- The piece closes the left side of a drone's electrics bay against rain, ash and petrol, and ties the two frame plates together there.
- Datum: the middle of the wall, halfway between the plates.
- Plates: 4 mm aluminium 7075, with inner faces at +20 and -20 mm. They can be slotted for the wall. Their edge lies 7 mm outboard of the wall's mid-plane.
- Ends: two solid corner blocks with upright flanks at 45° to the wall. At the wall's mid-plane the flanks are 359.35 mm apart, and the gap widens outward.
- Nothing may stand proud of the plates' outer faces.
- Loads: shear between the plates in flight and landing; engine vibration.
- Quantity: 60 a year.

This is a flat strip, so I laser cut it from the same 4 mm 7075 sheet as the plates. The thickness also gives the adhesive a 4 mm wide edge to hold.

The strip is 39.8 mm high in a 40 mm gap, which leaves 0.1 mm for glue above and below. Two tabs on each long edge, 20 mm wide and 180 mm apart, drop into slots in the plates. They locate the wall while the glue sets, and then carry shear. They end 0.1 mm inside the plates' outer faces, and their corners are chamfered 1.2 mm so that the upper plate finds all of them at once.

Square ends would touch the 45° flanks only along an edge and leave a wedge to fill. I mitre both ends on the mill, with the outer face the longer. The strip measures 359.1 mm at mid-thickness, so an even 0.1 mm glue line is left at each block.

The model, in build123d:

```python
"""Left web, drawn lying flat about the middle of the wall: x runs along the wall, y up to the upper plate, z outward."""

import math
from build123d import *

PLATE_T, BLOCK_H = 4, 40
FRAME_END_X = 105
FRAME_END_Y = 345
EAR_FROM, EAR_TO, EAR_HALF = 285, 331, 27
WEB_INSET, WEB_TAB, WEB_PLAY, TAB_LEAD, GLUE_LINE = 7, 20, 0.2, 1.2, 0.1  # the webs are mitred to the blocks and to each other, and bonded all round, which seals the bay
END_WEB_L = 210
ROOT_HALF = 24


def on_arm(angle, along, across):
    a = math.radians(angle)
    return along * math.cos(a) - across * math.sin(a), along * math.sin(a) + across * math.cos(a)


FRAME_QUARTER = [(FRAME_END_X, FRAME_END_Y), on_arm(45, EAR_FROM, EAR_HALF), on_arm(45, EAR_TO, EAR_HALF), on_arm(45, EAR_TO, -EAR_HALF), on_arm(45, EAR_FROM, -EAR_HALF)]
SIDE_WEB_X, END_WEB_Y, FLANK = FRAME_QUARTER[-1][0] - WEB_INSET, FRAME_END_Y - WEB_INSET, (ROOT_HALF + GLUE_LINE) * math.sqrt(2)  # a block's glue line lies at y = x +- FLANK
CORNER_WAY = (Vector(FRAME_QUARTER[1]) - Vector(FRAME_QUARTER[0])).normalized()
CORNER_OUT, CORNER_ANGLE = Vector(-CORNER_WAY.Y, CORNER_WAY.X), CORNER_WAY.get_angle(Vector(1, 0))
CORNER_LINE = Axis(Vector(FRAME_QUARTER[0]) - CORNER_OUT * WEB_INSET, CORNER_WAY)
CORNER_ENDS = [Plane((0, y, 0), z_dir=way).intersect(CORNER_LINE) for y, way in ((END_WEB_Y - PLATE_T / 2 - GLUE_LINE, (0, 1, 0)), (FLANK, (-1, 1, 0)))]
CORNER_WEB_AT = (CORNER_ENDS[0] + CORNER_ENDS[1]) / 2
WEBS = {  # length in the middle of the sheet; the mitres at its two ends, positive where the outer face is the shorter; each copy's plane, which looks outward
    "side": (2 * (SIDE_WEB_X - FLANK), (-45, -45), [Plane((s * SIDE_WEB_X, 0, 0), x_dir=(0, s, 0), z_dir=(s, 0, 0)) for s in (-1, 1)]),
    "end": (END_WEB_L, (0, 0), [Plane((0, s * END_WEB_Y, 0), x_dir=(-s, 0, 0), z_dir=(0, s, 0)) for s in (-1, 1)]),
    "corner": ((CORNER_ENDS[1] - CORNER_ENDS[0]).length, (90 - CORNER_ANGLE, CORNER_ANGLE - 45),
               [Plane(*[(sx * v.X, sy * v.Y, 0) for v in (CORNER_WEB_AT, CORNER_WAY, CORNER_OUT)]) for sx in (-1, 1) for sy in (-1, 1)])}


def web_blank(kind, spare):
    length = WEBS[kind][0]
    with BuildPart() as blank:
        with BuildSketch() as side:
            Rectangle(length + 2 * spare, BLOCK_H - WEB_PLAY)
            with GridLocations(length / 2, 1, 2, 1):
                Rectangle(WEB_TAB, BLOCK_H + 2 * PLATE_T - WEB_PLAY)
            chamfer([v for v in side.vertices() if abs(v.Y) > BLOCK_H / 2], TAB_LEAD)
        extrude(amount=PLATE_T / 2, both=True)
    return blank.part


kind = "side"

length, mitres, _ = WEBS[kind]
with BuildPart() as piece:
    add(web_blank(kind, PLATE_T))
    for s, mitre in zip((-1, 1), map(math.radians, mitres)):
        split(bisect_by=Plane((s * length / 2, 0, 0), z_dir=(s * math.cos(mitre), 0, math.sin(mitre))), keep=Keep.BOTTOM)

result = piece.part
```
